This is the middle of a spray head: a duct that holds the fan's motor and the atomiser, and tilts in a fork. 3,000 a year.

Datum: z along the duct from the tilt axis, which runs along y.
- Fork: inner faces at y = ±124.5.
- Servo, at +y: flange face at 123.3, a 30 mm spigot with flats 27 apart, 8 long, with a 22 mm bore right through; four 7 mm pins, 6 long, on a 20 mm radius; M6 tie bolt on the axis, through the bore into a pressed-in insert, 7 mm across and 12 long.
- Bearing, at −y: 37 × 7, outer face at 123.3. Hose (8 mm) and cable (8 mm) enter through it.
- Intake at z = −24, cone at z = 46: each by four 4.2 mm screws at radius 108.5.
- Fan motor at z = −14: four M4 at radius 15, plug 11 mm. Fan radius 100.
- Atomiser stalk at z = 46: flat foot, hollow inside radius 35, four 4.2 mm screws at radius 42.

Tilt torque peaks at 12 N·m. The fan's air leaves swirling. Chemicals and wash jets.

One moulding in PA6-GF30 replaces a duct, a motor mount and two pivot bosses, and keeps them in line. The duct is 212 mm across and 70 mm long.

Inside, eight vanes, 2.8 mm thick, carry a central pod of 76 mm. They also take the swirl out of the fan's air. The pod is closed toward the fan by a 3 mm floor for its motor, and open toward the stalk.

The mould parts through the tilt axis, and the walls lean 0.6° toward both ends. So the duct's wall is thickest, 3.4 mm, where the trunnion bosses load it, and about 2.4 mm at the cone.

A slide forms the socket in each boss. On the servo side 12 N·m is shared by four pins at 20 mm: 150 N each, or under 4 MPa on the plastic. The bosses end 1.2 mm inside the fork. Two 5 mm holes drain the pod's floor.

The model, in FreeCAD:

```python
"""Barrel."""

import math

import FreeCAD as App
import Part
from FreeCAD import Vector

SIDES = (-1, 1)
FORE = Vector(0, -1, 0)
PLUS_X = Vector(1, 0, 0)
CLEAR = {3: 3.4, 4: 4.5, 5: 5.5, 6: 6.6, 8: 9.0, 10: 11.0}  # ISO 273 medium
PILOT = 3.4  # for ST4.2 screws in plastic
PLASTIC_DRAFT = 0.6
ROOT_R = 1.5
PLATE = 4.76
BOND = 0.05
B6805 = (25, 37, 7, 28.8)
FLANGE_T = 6
FLANGE_SCREW_R = 20
SPIGOT = (30, 27, 8)
FORK_IN = 124.5
FORK_OUT = FORK_IN + PLATE
BOSS_END = FORK_OUT - FLANGE_T
DUCT_R = 106
BARREL_START = -24
BARREL_END = 46
DUCT_SCREW_R = 108.5
NACELLE_R, NACELLE_AT, GUIDE_VANES, STALK_SCREW_R, MOTOR_SCREW_R = 38, -14, 8, 42, 15
FAN_SOCKET = 11
TILT_BOSS = 40
DOG = (7, 6)
TIE_INSERT = 12
NACELLE_DRAIN = 31


def tan(degrees):
    return math.tan(math.radians(degrees))


def polar(radius, degrees):
    return radius * math.cos(math.radians(degrees)), radius * math.sin(math.radians(degrees))


def circle_of(radius, count, first=0):
    return [polar(radius, first + 360 * k / count) for k in range(count)]


def pane(x0, x1, y0, y1, z, radius=0):
    """A rectangular wire with round corners."""
    if not radius:
        corners = [(x0, y0), (x1, y0), (x1, y1), (x0, y1), (x0, y0)]
        return Part.makePolygon([Vector(x, y, z) for x, y in corners])
    centres = [
        (x1 - radius, y0 + radius, -45),
        (x1 - radius, y1 - radius, 45),
        (x0 + radius, y1 - radius, 135),
        (x0 + radius, y0 + radius, 225),
    ]
    arcs = [[Vector(x, y, z) + Vector(*polar(radius, middle + turn), 0) for turn in (-45, 0, 45)] for x, y, middle in centres]
    edges = []
    for arc, following in zip(arcs, arcs[1:] + arcs[:1]):
        edges.append(Part.Arc(*arc).toShape())
        edges.append(Part.LineSegment(arc[2], following[0]).toShape())
    return Part.Wire(edges)


def around(solid, count, first=0):
    """Copies of a solid, turned about the z axis."""
    return [solid.rotated(Vector(0, 0, 0), Vector(0, 0, 1), first + 360 * k / count) for k in range(count)]


def peg(d, z0, z1, at=(0, 0), draft=0):
    """A round, d across at z0, that narrows toward z1 by its draft."""
    long = abs(z1 - z0)
    base = Vector(at[0], at[1], min(z0, z1))
    if not draft:
        return Part.makeCylinder(d / 2, long, base)
    foot, head = d / 2, d / 2 - long * tan(draft)
    low, high = (foot, head) if z0 < z1 else (head, foot)
    return Part.makeCone(low, high, long, base)


def block(x0, x1, y0, y1, z0, z1, draft, radius=0):
    """A block with round upright corners that narrows from z0 toward z1 by its draft."""
    lean = abs(z1 - z0) * tan(draft)
    foot = pane(x0, x1, y0, y1, z0, radius)
    head = pane(x0 + lean, x1 - lean, y0 + lean, y1 - lean, z1, radius and max(radius - lean, 0.3))
    return Part.makeLoft([foot, head], True, True)


def join(solid, pieces):
    """Joins the pieces to a solid and rounds the upright roots where they meet."""
    old = Part.Compound([e for s in [solid, *pieces] for e in s.Edges])
    joined = solid.fuse(pieces).removeSplitter()
    roots = []
    for edge in joined.Edges:
        if edge.BoundBox.ZLength > 10:
            middle = Part.Vertex(edge.valueAt((edge.FirstParameter + edge.LastParameter) / 2))
            if old.distToShape(middle)[0] > 0.01:
                roots.append(edge)
    return joined.makeFillet(ROOT_R, roots)


FLANGE_SCREWS = circle_of(FLANGE_SCREW_R, 4, 45)
DUCT_SCREWS, MOTOR_SCREWS = circle_of(DUCT_SCREW_R, 4, 45), circle_of(MOTOR_SCREW_R, 4, 45)
STALK_SCREWS = circle_of(STALK_SCREW_R, 4, 180 / GUIDE_VANES)
NACELLE_FLOOR, PILOTS_MEET, TIE_AT = NACELLE_AT + 3, 14, BOSS_END - 1


def barrel_socket(side):
    """The room in one trunnion boss: the servo's spigot, drive pins and tie bolt (1), or the bearing and the hose's way (-1)."""
    d, flats, long = SPIGOT
    if side > 0:
        spigot = peg(d, BOSS_END - long - 0.5, BOSS_END)
        spigot = spigot.common(Part.makeBox(2 * d, flats, 2 * d, Vector(-d, -flats / 2, BOSS_END - d)))
        core = peg(flats + 1, BOSS_END, DUCT_R - 4, draft=1)
        arm = block(0, TILT_BOSS / 2 - 2.8, -7.5, 7.5, BOSS_END, DUCT_R - 4, 1, 2.5)
        pocket = spigot.fuse([core, *around(arm, 4)]).removeSplitter()  # cored out between the pins
        duct = Part.makeCylinder(DUCT_R + 0.2, 60, Vector(0, 30, 0), FORE)
        post = peg(13.6, DUCT_R - 1, TIE_AT, draft=1)
        pocket = pocket.cut(duct).removeSplitter().cut(post).removeSplitter()
        floor = max((f for f in pocket.Faces if isinstance(f.Surface, Part.Cylinder)), key=lambda f: f.Area)
        pocket = pocket.makeFillet(ROOT_R, floor.Edges)
        room = [pocket]
        for at in FLANGE_SCREWS:
            room.append(peg(DOG[0] + 0.1, BOSS_END, BOSS_END - DOG[1] - 0.5, at))
            room.append(peg(DOG[0] - 0.6, BOSS_END, DUCT_R - 4, at, 1).cut(duct))
        room.append(peg(7, TIE_AT, TIE_AT - TIE_INSERT))
        room.append(peg(6.8, TIE_AT, DUCT_R - 0.5, draft=1))
    else:
        room = [
            peg(B6805[1] + 4 * BOND, BOSS_END - B6805[2], BOSS_END),
            peg(34.5, BOSS_END - 1, DUCT_R - 8, draft=1),
            peg(20.4, DUCT_R, NACELLE_R - 6, draft=PLASTIC_DRAFT),
        ]
    return [s.rotated(Vector(0, 0, 0), PLUS_X, -90 * side) for s in room]


def barrel_half(end, hub):
    """Duct, nacelle, guide vanes and screw bosses, drafted from the tilt axis toward one end."""
    thick = 3.4
    # the bosses are drawn at -x, so that their seams lie inside the walls
    stalk = peg(8.6, 0, hub, (-STALK_SCREW_R, 0), PLASTIC_DRAFT)
    stalk = stalk.fuse(block(-STALK_SCREW_R, 2.5 - NACELLE_R, -4.1, 4.1, 0, hub, PLASTIC_DRAFT)).removeSplitter()
    nacelle = join(peg(2 * NACELLE_R, 0, hub, draft=PLASTIC_DRAFT), around(stalk, 4, 180 / GUIDE_VANES))

    boss = peg(8.6, 0, end, (-DUCT_SCREW_R, 0), PLASTIC_DRAFT)
    duct = peg(2 * DUCT_R, 0, end, draft=PLASTIC_DRAFT)
    duct = duct.cut(peg(2 * (DUCT_R - thick), 0, end, draft=-PLASTIC_DRAFT))
    duct = join(duct, around(boss, 4, 45))

    vane = block(NACELLE_R - 2, DUCT_R - 1.5, -1.4, 1.4, 0, min(hub, BARREL_END - 6), PLASTIC_DRAFT)
    return join(nacelle, [duct, *around(vane, GUIDE_VANES, 180 / GUIDE_VANES)])


barrel = barrel_half(BARREL_START, NACELLE_AT).fuse(barrel_half(BARREL_END, BARREL_END)).removeSplitter()

# the trunnion bosses
half = TILT_BOSS / 2
boss_long = BOSS_END - DUCT_R + 10
fore_boss = Part.makeCylinder(43 / 2, boss_long, Vector(0, 10 - DUCT_R, 0), FORE)
corners = [(half, -half), (half + 0.3, 0), (half, half), (-half, half), (-half - 0.3, 0), (-half, -half), (half, -half)]
aft_boss = Part.Face(Part.makePolygon([Vector(x, BOSS_END, z) for x, z in corners])).extrude(FORE * boss_long)
aft_boss = aft_boss.makeFillet(5, [e for e in aft_boss.Edges if e.BoundBox.YLength > 20 and abs(e.CenterOfMass.z) > half - 1])
bore = peg(2 * DUCT_R - 3, -30, 30)
barrel = barrel.fuse([fore_boss.cut(bore), aft_boss.cut(bore)]).removeSplitter()


def at_boss_root(v):
    return abs(v.X) < 22 and abs(v.Z) < 22 and DUCT_R - 1 < math.hypot(v.X, v.Y) < DUCT_R + 0.1


barrel = barrel.makeFillet(ROOT_R, [e for e in barrel.Edges if all(at_boss_root(v) for v in e.Vertexes)])

hollow = peg(2 * (NACELLE_R - 2.8), BARREL_END, NACELLE_FLOOR, draft=PLASTIC_DRAFT)
hollow = hollow.makeFillet(ROOT_R, [e for e in hollow.Edges if e.BoundBox.ZMax < NACELLE_FLOOR + 1])
barrel = barrel.cut(hollow)
for s in SIDES:
    barrel = barrel.cut(barrel_socket(s))
for mouth, screws in ((BARREL_END, DUCT_SCREWS + STALK_SCREWS), (BARREL_START, DUCT_SCREWS), (NACELLE_AT, STALK_SCREWS)):
    barrel = barrel.cut([peg(PILOT + 0.1, mouth, PILOTS_MEET, at, PLASTIC_DRAFT) for at in screws])
barrel = barrel.cut([peg(CLEAR[4], NACELLE_AT, NACELLE_FLOOR, at) for at in MOTOR_SCREWS])
barrel = barrel.cut(peg(FAN_SOCKET + 1, NACELLE_AT, NACELLE_FLOOR))
barrel = barrel.cut([peg(5, NACELLE_AT, NACELLE_FLOOR + ROOT_R, (s * NACELLE_DRAIN, 0)) for s in SIDES])

result = barrel.removeSplitter()
Part.show(result)
```
